Two 6001 ball bearings sit on a motor's 12 mm shaft with 17 mm between their facing sides. Something must hold their inner rings apart while an M5 screw in the shaft's end clamps the stack with up to 4 kN; none of that force may pass through the balls. The inner rings are 17.1 mm across outside, and beyond them are seals that must not be touched. The part turns with the shaft at up to 4,200 rpm, inside a fixed bore of 22.6 mm. The upper bearing's outer ring slides in its housing on a wave spring. The shaft ends 0.1 mm short of the lower inner ring's far face, on which the screw's washer bears. Yearly quantity: 4,000.

A plain sleeve does this, turned from 6061-T6 bar and faced at both ends. The length is what matters. If the sleeve and the two inner rings together were more than 0.1 mm short, the screw's washer would seat on the shaft's end and leave the inner rings loose. The clamping wouldn't reach the balls even then, since the upper outer ring gives way on its spring. But each ring may be up to 0.12 mm narrow by its normal tolerance, 0.24 mm for the two, so the 17 mm drawn here can't be relied on to keep them clamped. The length must become 17.2 to 17.3 mm; the upper outer ring slides to suit. If the sleeve's ends were out of square, it would bend the shaft. The outside is 16 mm, 0.55 mm inside the inner ring's edge all round, so it can't rub a seal. The bore is 12.1 mm, a free slide over the shaft. That leaves 86 mm² of section, and 4 kN gives 46 MPa, far below yield, so steel would add mass for nothing.

The model, in FreeCAD:

```python
"""Bearing spacer. The end screw clamps both inner rings through it, and not through the balls."""

import FreeCAD as App
import Part
from FreeCAD import Vector

SHAFT_D = 12
BEARING_W = 8
BEARING_Z = (6, 31)
BEARING_SPACER = (SHAFT_D + 0.1, 16, BEARING_Z[1] - BEARING_Z[0] - BEARING_W)


def tube(d, wall, start, end):
    base = Vector(0, 0, start)
    outer = Part.makeCylinder(d / 2, end - start, base)
    inner = Part.makeCylinder(d / 2 - wall, end - start, base)
    return outer.cut(inner)


def washer(bore, d, thick):
    return tube(d, (d - bore) / 2, 0, thick)


result = washer(*BEARING_SPACER)
Part.show(result)
```
